- Job: close the gap between a robot's nose panel and its shell at the front right, and let cooling air in. One per robot, 20 a year.
- Datum: distances right of the centreline, heights above ground, depths rearward from the nose panel's front face.
- Nose panel: ends 140 out. Shared M5 screws at 128 out, 185 and 356 high.
- Frame: its front stands at depth 1.9 and is solid behind this panel out to 165. Cooling air passes between the frame and the shell.
- Shell: inside of its upright wall 214.1 out, between 282 and 366 high. Below, it leans in by 15° to 176.8 at 142.9 high. Above, it slopes in at 45° to the deck, whose underside is 394.1 high.
- One M5 screw comes through the shell's wall at depth 13.9, 322 high, and needs a thread here.
- Rain, spray and knocks from plants; no other load.

One flat sheet with a single bent tab does both jobs: the face covers the corner, and the tab ties it to the shell. It is S235, 1.9 mm thick, laser-cut.

Above its foot the face starts 117 mm out, so it laps 23 mm over the nose panel and shares its two screws through 5.5 mm holes. Its outer edge follows the shell from inside: about 1 mm away at the foot and the shoulder, and 5 mm away at the upright wall, where the tab needs room to bend.

The tab is 40 mm high and lies against the shell's wall. Its 6.4 mm hole takes a press nut, because the back can't be reached once the panel is on. The hole sits 13.9 mm behind the face, clear of the bend.

Seven slots of 42 × 3 mm have about 870 mm² in all and are narrow enough to hold back leaves. They run from 147 to 189 mm out, and the frame stands 1.9 mm behind their inner 18 mm. So only about 500 mm² opens freely into the space beside the frame; the rest adds little.

The model, in FreeCAD:

```python
"""Right corner panel. The robot's right is -x; y runs rearward from the nose panel's front face, z up from the ground.
FRONT_SCREW, FRAME_Y and NOSE_Y count along y from the robot's middle instead."""

import math
import FreeCAD as App
import Part
from FreeCAD import Vector

SHEET = 1.9
CLEAR = {3: 3.4, 4: 4.5, 5: 5.5, 6: 6.6, 8: 8.2}  # holes for screws
CLINCH = {4: (5.4, 7.9, 2), 5: (6.4, 8.7, 2), 6: (8.7, 11, 4)}  # press nuts: hole, body, height
DECK_Z = 396
HULL_X, SHOULDER, WAIST_Z, SKIRT, SKIRT_ANGLE = 216, 30, 282, 144, 15
SKIRT_X = HULL_X - SKIRT * math.sin(math.radians(SKIRT_ANGLE))
SKIRT_Z = WAIST_Z - SKIRT * math.cos(math.radians(SKIRT_ANGLE))
FRONT_SCREW = (-344, 322)
FRAME_Y = 356
NOSE_Y = -FRAME_Y - SHEET
CORNER_X = 117
PANEL_X = 209
PANEL_TOP = 393
NOSE_SCREW_X, NOSE_SCREW_ZS = 128, (185, 356)
LOUVRE, LOUVRE_X, LOUVRE_Z, LOUVRE_PITCH, LOUVRES = (42, 3), 168, 331, 11.5, 7
X = Vector(1, 0, 0)
Y = Vector(0, 1, 0)
Z = Vector(0, 0, 1)


def louvre(x, z):
    """A level slot through the sheet, centred on x and z."""
    length, width = LOUVRE
    r = width / 2
    a = length / 2 - r
    edges = [
        Part.LineSegment(Vector(x - a, 0, z - r), Vector(x + a, 0, z - r)),
        Part.Arc(Vector(x + a, 0, z - r), Vector(x + a + r, 0, z), Vector(x + a, 0, z + r)),
        Part.LineSegment(Vector(x + a, 0, z + r), Vector(x - a, 0, z + r)),
        Part.Arc(Vector(x - a, 0, z + r), Vector(x - a - r, 0, z), Vector(x - a, 0, z - r)),
    ]
    return Part.Face(Part.Wire([e.toShape() for e in edges])).extrude(Y * -SHEET)


def folded(start, corner, end):
    """Section of sheet folded from +x to +y: the metal lies to the left of the line through the points."""
    (x0, y0), (x1, y1), (x2, y2) = start, corner, end
    centre = Vector(x1 - 2 * SHEET, y1 + 2 * SHEET, 0)
    outer = Part.ArcOfCircle(Part.Circle(centre, Z, 2 * SHEET), -math.pi / 2, 0)
    inner = Part.ArcOfCircle(Part.Circle(centre, Z, SHEET), -math.pi / 2, 0)
    edges = [
        Part.LineSegment(Vector(x0, y0, 0), outer.StartPoint),
        outer,
        Part.LineSegment(outer.EndPoint, Vector(x2, y2, 0)),
        Part.LineSegment(Vector(x2, y2, 0), Vector(x2 - SHEET, y2, 0)),
        Part.LineSegment(Vector(x2 - SHEET, y2, 0), inner.EndPoint),
        inner,
        Part.LineSegment(inner.StartPoint, Vector(x0, y0 + SHEET, 0)),
        Part.LineSegment(Vector(x0, y0 + SHEET, 0), Vector(x0, y0, 0)),
    ]
    return Part.Face(Part.Wire([e.toShape() for e in edges]))


PANEL_EDGE = [(PANEL_X, WAIST_Z - 10), (PANEL_X, DECK_Z - SHOULDER + 3), (HULL_X - SHOULDER - 1, PANEL_TOP)]  # inside the shell

y, z = FRONT_SCREW[0] - NOSE_Y, FRONT_SCREW[1]

points = [(CORNER_X + 9, SKIRT_Z), (SKIRT_X - 3, SKIRT_Z), *PANEL_EDGE, (CORNER_X, PANEL_TOP), (CORNER_X, SKIRT_Z + 40)]
outline = Part.makePolygon([Vector(px, 0, pz) for px, pz in points + points[:1]])
panel = Part.Face(outline).extrude(Y * -SHEET)

cuts = [louvre(LOUVRE_X, LOUVRE_Z + (i - (LOUVRES - 1) / 2) * LOUVRE_PITCH) for i in range(LOUVRES)]
cuts += [Part.makeCylinder(CLEAR[5] / 2, SHEET, Vector(NOSE_SCREW_X, 0, high), -Y) for high in NOSE_SCREW_ZS]
panel = panel.cut(cuts)

flange = folded((PANEL_X - 5, -SHEET), (HULL_X - SHEET, -SHEET), (HULL_X - SHEET, y + 11))
flange.translate(Z * (z - 20))
panel = panel.fuse(flange.extrude(Z * 40)).removeSplitter()
panel = panel.cut(Part.makeCylinder(CLINCH[5][0] / 2, SHEET, Vector(HULL_X - SHEET, y, z), -X))

result = panel.mirror(Vector(0, 0, 0), X)
Part.show(result)
```
